Three rear elements of a camera lens go in as one loaded unit, and this part holds them. The datum is a step in the lens barrel, heights running forward: behind it the barrel has a 40 mm bore, in front an M38.5 x 0.5 thread 3.3 mm long, and an iris unit begins at 3.5. A cemented pair, 23.45 mm across, has its flat front land (outside 20 mm diameter) at 2.53 and its rear edge at -3.7; a spacer follows; the last element, 27.95 mm across, has its edge from -5.3 to -7.4, and an M30 x 0.5 retainer behind it is tightened to 0.1 N m. Fixed keys pass at 19.6 mm radius behind -3.3, fitting is from the rear, glass must stay free at -20 °C, and 20,000 are made yearly.

Centring and seating are kept apart from threading. A 39.95 mm pilot, 1.5 mm long, centres the cell in the barrel's bore, and its front face stops on the step. The M38.5 thread only pulls it home, with a relief behind it so that the face seats fully.

The cell is turned from 6061 aluminium and black anodised. Its 23.5 and 28 mm bores leave 0.05 mm of play; cooling by 40 °C takes up less than 0.02 mm. The pair rests on a flat seat that narrows to a 20 mm opening, and the cell's front ends 0.2 mm short of the iris.

Behind the pilot the body is 30 to 32 mm across, well inside the keys.

Two blind holes, 1.5 mm wide at 17.25 mm radius, take a spanner from the rear. There they leave 0.85 mm of metal to the thread's relief.

CAD program (OpenSCAD, mm):

```openscad
/*
Rear cell.

The origin is the middle of its rear face, 10.4 mm behind the barrel's step, and +Z runs forward.
The Z_ sizes and the glass heights are counted from further back and put that step at 22.
*/

$fn = 192;
EPS = 0.01;

PLAY = 0.05;
// on the diameter behind inside and outside threads, and their width
RELIEF = 0.2;
UNDERCUT = 0.8;
RELIEF_W = 0.9;
POINT = 0.3;
MIDDLE_D = 23.5;
REAR_D = 28;
GLASS_4_FRONT = [23.6, -54, 20];  // vertex, radius, land diameter
Z_REAR_STEP = 18.6;
Z_REAR_FLOOR = 15;
Z_REAR = 11.6;
REAR_THREAD = 30;
REAR_CELL_D = 32;
CELL_NECK_D = 30;
SPANNER_R = 17.25;
SPANNER_D = 1.5;
SPANNER_DEEP = 1.5;
BARREL_BORE = 40;
CELL_THREAD = 38.5;
Z_CELL_FLANGE = 20.5;
Z_CELL_SEAT = 22;
Z_CELL_TOP = 25.3;

// Height of a glass face at diameter d.
function glass_z(face, d) =
    face[0] - face[1] * (1 - sqrt(1 - pow(min(d, face[2]) / 2 / face[1], 2)));

function seat(face, diameters) = [for (d = diameters) [d, glass_z(face, d)]];

function wall(d, heights) = [for (z = heights) [d, z]];

outside = concat(
    wall(REAR_CELL_D, [Z_REAR, Z_REAR_FLOOR + 1]),
    wall(CELL_NECK_D, [Z_REAR_FLOOR + 1, Z_CELL_FLANGE]),
    wall(BARREL_BORE - PLAY, [Z_CELL_FLANGE, Z_CELL_SEAT]),
    wall(CELL_THREAD - UNDERCUT, [Z_CELL_SEAT, Z_CELL_SEAT + RELIEF_W]),
    wall(CELL_THREAD, [Z_CELL_SEAT + RELIEF_W, Z_CELL_TOP])
);

inside = concat(
    wall(REAR_THREAD, [Z_REAR, Z_REAR_FLOOR - RELIEF_W]),
    wall(REAR_THREAD + RELIEF, [Z_REAR_FLOOR - RELIEF_W, Z_REAR_FLOOR]),
    wall(REAR_D, [Z_REAR_FLOOR, Z_REAR_STEP]),
    [[MIDDLE_D, Z_REAR_STEP]],
    seat(GLASS_4_FRONT, [MIDDLE_D, 20]),
    [[20, Z_CELL_TOP]]
);

// Revolve an outline of [diameter, height] corners about Z.
module turned(outline) {
    rotate_extrude()
        polygon([for (p = outline) [p[0] / 2, p[1]]]);
}

// What a drill takes away going up from z = 0.
module drilled(d, deep) {
    turned(concat([[0, -EPS]], wall(d, [-EPS, deep]), [[0, deep + POINT * d]]));
}

translate([0, 0, -Z_REAR])
    difference() {
        turned(concat(outside, [for (i = [len(inside) - 1 : -1 : 0]) inside[i]]));

        // spanner holes in the underside of the flange
        for (x = [-SPANNER_R, SPANNER_R])
            translate([x, 0, Z_CELL_FLANGE])
                drilled(SPANNER_D, SPANNER_DEEP);
    }
```
